- Pulls a jaw of a toy claw shut when the slider is drawn back. It carries about 75 N in tension in a hard squeeze.
- Number needed: 20,000 a year, two per claw. The same piece serves both sides.
- Datum: midway between its two pins, x toward the jaw's pin.
- Pins: 12.1 mm across, at x = ±22.5, turning freely. Both links of a claw must have the same pin distance, or the jaw tips miss each other.
- Obstacle: the head of the jaw's pivot pin lies in the same layer. It can turn to any angle and sweeps a circle of 17.8 mm. At its nearest, with the claw open, its centre is at x = 5.3 and 16.8 mm to one side, which side depending on the link's place.
- Room through the thickness: 3.4 mm.
- Bare, dry running in a classroom.

The pivot pin's head decides the shape. A straight bar wide enough for the pin holes, say 19 mm, would reach to 7.3 mm from the head's centre, and the head sweeps 8.9 mm. So the link narrows to a waist of 12 mm between two square eyes, which clears the head by 1.9 mm.

Strength is no trouble in 3 mm plywood: 75 N gives 2.1 MPa in the waist and 3.8 MPa beside the holes, where each eye keeps 3.25 mm of wood. The corners into the waist are rounded to 2 mm.

The holes are 12.5 mm, for 0.4 mm of play. The laser cuts both while the link is still part of the sheet, which keeps them 45 mm apart. Both ends and both edges are alike, so a child can't fit it the wrong way round.

The model, in CadQuery:

```python
"""Link. Origin in its middle. The waist clears the rear head of the jaw's pivot pin."""

import cadquery as cq

T = 3  # basswood plywood; set it to each batch's gauged thickness
HOLE = 12.5  # both pin holes
LINK = 45  # drive pin to slider pin
EYE, EYE_R = 19, 3
WAIST, FLARE_FROM, FLARE_TO, FLARE_R = 12, 10.5, 8, 2  # the flare runs between these distances from each pin

pin = LINK / 2
flare = [(pin - FLARE_FROM, WAIST / 2), (pin - FLARE_TO, EYE / 2)]
end = (pin + EYE / 2, EYE / 2)
quarter = [*flare, end]
half = quarter + [(x, -y) for x, y in reversed(quarter)]

link = (
    cq.Workplane("XY")
    .polyline(half + [(-x, -y) for x, y in half])
    .close()
    .extrude(T)
    .edges("|Z and (not (<X or >X))")
    .fillet(FLARE_R)
    .edges("|Z and (<X or >X)")
    .fillet(EYE_R)
    .faces(">Z")
    .workplane(origin=(0, 0, T))
    .pushPoints([(-pin, 0), (pin, 0)])
    .hole(HOLE)
)

result = link
```
